Lid and output joint of a turntable's reducer. Datum: axis and the turning carrier's top face.

- Carrier: 140 mm across, with six M14 threads at (±40, ±28) and (±42, 0). Screws are tightened to 80 kN. An 8 mm dowel goes in at (60, 0).
- Fixed case: 160 mm across, top 7 mm below datum. Surrounding bore: 220 mm.
- A screw head on the axis stands 6 mm up.
- On top, 30 mm above datum: a flat insulating disc and a flange, held by twelve M8 on a 170 mm circle from 15 degrees, and by three 16 mm pins on that circle at 0, 120 and 210 degrees, 10 mm deep.
- M10 x 1 grease plug at (0, -50).
- Seals the grease, and keeps 40 cm3 of air for it to swell into.
- 1,000 N m peak; 200 a year.

Torque goes through by friction: 6 x 80 kN at 0.1, on a mean radius of 46.5 mm, gives 2,200 N m against 1,000. That needs steel on steel, so the hub is turned from C45 and bears flat on the carrier. The M14 heads are sunk 15 mm, to leave the top clear for the disc.

The body is 204 mm across, 8 mm clear of the bore around it. A 5 mm skirt centres it on the carrier and stops 2 mm above the case. A pocket of 52 x 20 mm over the axis clears the screw head and holds 42 cm3 of air, under a 10 mm roof.

One O-ring groove runs round the whole joint and a small one round each M14, since those holes would otherwise lead grease out. The dowel hole goes right through, so the dowel can follow once the hub is seated. It has 2.5 mm of steel to the nearest counterbore and to the large groove. It opens inside that groove and has no ring of its own, so the dowel is set with sealant to keep the grease in.

Four 9 mm holes hold the hub on the mill.

CAD program (CadQuery, mm):

```python
"""Hub."""

from math import cos, radians, sin, tan
import cadquery as cq

PITCH = {3: 0.5, 4: 0.7, 5: 0.8, 6: 1, 8: 1.25, 10: 1.5, 14: 2}
TAP_DRILL = {3: 2.5, 4: 3.3, 5: 4.2, 6: 5, 8: 6.8, 10: 8.5, 14: 12}
CLEAR = {3: 3.4, 4: 4.5, 5: 5.5, 6: 6.6, 8: 9, 10: 11, 14: 15}
DRILL_POINT = 118
REAM_PAST = 0.5  # how much deeper a blind hole is drilled than reamed
LEAD = 0.5  # lead-in of holes and small spigots
BIG_LEAD = 1
Z_TABLE = 665


def polar(r, angle):
    return r * cos(radians(angle)), r * sin(radians(angle))


def circle_of(d, count, start=0):
    """Evenly spaced places on a pitch circle."""
    return [polar(d / 2, start + k * 360 / count) for k in range(count)]


TABLE_T = 16
CENTRE_SCREWS = [(s * x, y) for s in (1, -1) for x, y in ((40, -28), (42, 0), (40, 28))]  # the carrier's M14 threads
CENTRE_M, CENTRE_SINK_D = 14, 23
GREASE_AT = (0, -50)
Z_UNDERSIDE = Z_TABLE - TABLE_T
Z_SEAT = 537
CARRIER_D = 140
CARRIER_HIGH = 47
Z_OUTPUT = Z_SEAT + CARRIER_HIGH
PLUG_M = 10
PLUG_PITCH = 1
PLUG_THREAD = 10
TABLE_FLANGE_T = 30
Z_TABLE_FLANGE = Z_UNDERSIDE - TABLE_FLANGE_T
INSULATOR_T = 5
TABLE_PCD = 170
TABLE_M = 8
TABLE_THREAD = 13
TABLE_SCREWS = circle_of(TABLE_PCD, 12, 15)
TOOLING_HOLES, TOOLING_D = circle_of(TABLE_PCD, 4, 60), 9  # they hold hub and table flange on the mill
DRIVE_PINS = [polar(TABLE_PCD / 2, angle) for angle in (0, 120, 210)]  # unevenly spaced: disc and table flange go on one way only
DRIVE_PIN_D = 16
DRIVE_PIN_DEPTH = 10
Z_HUB_TOP = Z_TABLE_FLANGE - INSULATOR_T
HUB_D, HUB_T, HUB_SKIRT, CENTRE_SINK = 204, Z_HUB_TOP - Z_OUTPUT, 5, 15
HUB_POCKET_D, HUB_POCKET = 52, 20  # keeps 40 cm3 of air over the grease, for it to swell into
HUB_GROOVE_BORE = 133
HUB_GROOVE_W = 2.7
HUB_GROOVE = 1.5
SCREW_GROOVE_BORE = 17
SCREW_GROOVE_W = 2
SCREW_GROOVE = 1.15
HUB_PIN_AT = (60, 0)
HUB_PIN_D = 8
HUB_PIN_PLAY = 0.03
HUB_LOWER_OUTSIDE = [(HUB_D / 2 - BIG_LEAD, -HUB_SKIRT), (HUB_D / 2, BIG_LEAD - HUB_SKIRT)]
HUB_UPPER_OUTSIDE = [(HUB_D / 2 - LEAD, HUB_T), (HUB_D / 2, HUB_T - LEAD)]
HUB_RECESS = [(CARRIER_D / 2 + BIG_LEAD, -HUB_SKIRT), (CARRIER_D / 2, BIG_LEAD - HUB_SKIRT), (CARRIER_D / 2, 0), (HUB_POCKET_D / 2, 0), (HUB_POCKET_D / 2, HUB_POCKET)]


def turned(points):
    """A turned piece from its half section."""
    return cq.Workplane("XZ").polyline(points).close().revolve(360, (0, 0, 0), (0, 1, 0))


def drilled_depth(m, depth):
    """How deep the tap drill's full diameter goes under a thread of that depth."""
    return depth + 2 * PITCH[m]


def point_length(d):
    return d / 2 / tan(radians(DRILL_POINT / 2))


def blind_hole(d, depth, drill, drilled):
    """A tapped or reamed hole down from z = 0, ending in its drill's point."""
    return turned([(0, 0), (d / 2, 0), (d / 2, -depth), (drill / 2, -depth), (drill / 2, -drilled), (0, -drilled - point_length(drill))])


def tapped_hole(m, depth):
    return blind_hole(m, depth, TAP_DRILL[m], drilled_depth(m, depth))


def reamed_hole(d, depth):
    """A blind hole with a flat floor, and its lead-in."""
    return turned([(0, 0), (d / 2 + LEAD, 0), (d / 2, -LEAD), (d / 2, -depth), (d / 2 - 0.1, -depth), (d / 2 - 0.1, -depth - REAM_PAST), (0, -depth - REAM_PAST)])


def at_height(places, z, tool):
    """The tool repeated at the places, at that height."""
    shape = tool.val()
    return cq.Workplane("XY", origin=(0, 0, z)).pushPoints(places).eachpoint(lambda loc: shape.moved(loc), True)


def ring(bore, d, width):
    """A washer, sleeve or disc, standing on z = 0."""
    return cq.Workplane("XY").circle(d / 2).circle(bore / 2).extrude(width)


screw_groove = ring(SCREW_GROOVE_BORE, SCREW_GROOVE_BORE + 2 * SCREW_GROOVE_W, SCREW_GROOVE)
top = (0, 0, HUB_T)

hub = turned([(0, HUB_POCKET), *HUB_RECESS[::-1], *HUB_LOWER_OUTSIDE, *HUB_UPPER_OUTSIDE[::-1], (0, HUB_T)])
hub = hub.cut(ring(HUB_GROOVE_BORE, HUB_GROOVE_BORE + 2 * HUB_GROOVE_W, HUB_GROOVE))
hub = (
    hub.faces(">Z").workplane(origin=top)
    .pushPoints(CENTRE_SCREWS)
    .cboreHole(CLEAR[CENTRE_M], CENTRE_SINK_D, CENTRE_SINK)
)
hub = hub.cut(at_height(CENTRE_SCREWS, 0, screw_groove))
hub = hub.cut(at_height(TABLE_SCREWS, HUB_T, tapped_hole(TABLE_M, TABLE_THREAD)))
hub = hub.cut(at_height(DRIVE_PINS, HUB_T, reamed_hole(DRIVE_PIN_D, DRIVE_PIN_DEPTH)))
hub = (
    hub.faces(">Z").workplane(origin=top)
    .pushPoints(TOOLING_HOLES)
    .hole(TOOLING_D)
)
hub = (
    hub.faces(">Z").workplane(origin=top)
    .pushPoints([GREASE_AT])
    .cboreHole(PLUG_M - PLUG_PITCH, PLUG_M, PLUG_THREAD)
)
hub = (
    hub.faces(">Z").workplane(origin=top)
    .pushPoints([HUB_PIN_AT])
    .cskHole(HUB_PIN_D + HUB_PIN_PLAY, HUB_PIN_D + HUB_PIN_PLAY + 2 * LEAD, 90)
)

result = hub
```
